- This is the hinge of a sprung arm that carries one drive wheel of a guided vehicle.
- Datum: outer face of the outer lug. The lugs fill 0 to 10 mm and 55 to 65 mm, with reamed holes of 16.2 mm.
- Between them sits the arm, with two bronze bushes of 16.04 mm bore.
- The arm swings 3° each way, many times a shift.
- Load: up to 1.5 kN across the axis, the wheel's peak traction.
- The wheel runs 60 mm outboard of the arm's middle, and only the pin keeps the arm straight. Peak traction therefore also twists the arm by 90 N·m, and the wheel's load, then up to 1.3 kN with the arm swung fully up against its spring, tilts it by 78 N·m.
- It goes in and out from the side, through a 26 mm hole in the chassis wall. A hand reaches the far end through the floor.
- It must come out in service without damage.
- Dry hall, some dust. 120 needed yearly.

Service decides the shape: one end has a head, the other a groove for a standard 16 mm circlip, so nothing is pressed or riveted. The head is 21 mm across and 4 thick. It can't pass the 16.2 mm lug but goes through the 26 mm wall hole.

The shank is 15.96 mm, which leaves 0.08 in the bushes and 0.24 in the lugs. The groove starts 65.4 mm from the head, just outside the 65 mm over the lugs, so the clip never squeezes them. A taper to 14 mm at the tip finds the second lug.

C45 is turned and blackened. If the load acted at mid-span between lug centres 55 apart, bending would be 1,500 × 55 / 4 = 20.6 N·m, or 51 MPa in a 16 mm section. Twist and tilt act at right angles and make √(90² + 78²) = 119 N·m together, of which half falls to each side of mid-span. At worst the pin bends with 20.6 + 59.5 = 80 N·m, or 200 MPa. C45 yields at about 305 MPa or more, so the size, which follows the bushes, is strong enough.

The part in build123d (millimetres):

```python
"""Pivot pin."""

import math
from build123d import *

ARM_T = 40
LUG_T = 10
BUSH_FLANGE = 2


def outline(points):
    """A face with these corners; a third number rounds its corner."""
    ends, edges = [], []
    for k, p in enumerate(points):
        a, b, c = (Vector(*q[:2]) for q in (points[k - 1], p, points[(k + 1) % len(points)]))
        u, v = (a - b).normalized(), (c - b).normalized()
        half, r = math.acos(max(-1, u.dot(v))) / 2, p[2] if len(p) > 2 else 0
        ends.append((b + u * r / math.tan(half), b + v * r / math.tan(half)))
        if r:
            edges.append(Edge.make_three_point_arc(ends[-1][0], b + (u + v).normalized() * (r / math.sin(half) - r), ends[-1][1]))
    edges += [Edge.make_line(ends[k - 1][1], end[0]) for k, end in enumerate(ends) if (end[0] - ends[k - 1][1]).length > 1e-6]
    face = Face(Wire.combine(edges)[0])
    return face if face.normal_at().Z > 0 else -face


def turned(profile, mode=Mode.ADD):
    """Revolves (diameter, z) corners about z."""
    revolve(Plane.XZ * outline([(d / 2, *rest) for d, *rest in profile]), Axis.Z, mode=mode)


CUT = Mode.SUBTRACT


def groove(d, z0, z1):
    turned([(d, z0), (d + 10, z0), (d + 10, z1), (d, z1)], CUT)


PIN_GRIP = ARM_T + 2 * (BUSH_FLANGE + LUG_T) + 1
PIN_PROFILE = [(21, -4), (21, 0), (15.96, 0), (15.96, PIN_GRIP + 4), (14, PIN_GRIP + 5)]
PIN_GROOVE = (15.2, PIN_GRIP + 0.4, PIN_GRIP + 1.5)  # DIN 471 circlip 16

with BuildPart() as p:
    turned([(0, -4), *PIN_PROFILE, (0, PIN_GRIP + 5)])
    groove(*PIN_GROOVE)

result = p.part
```
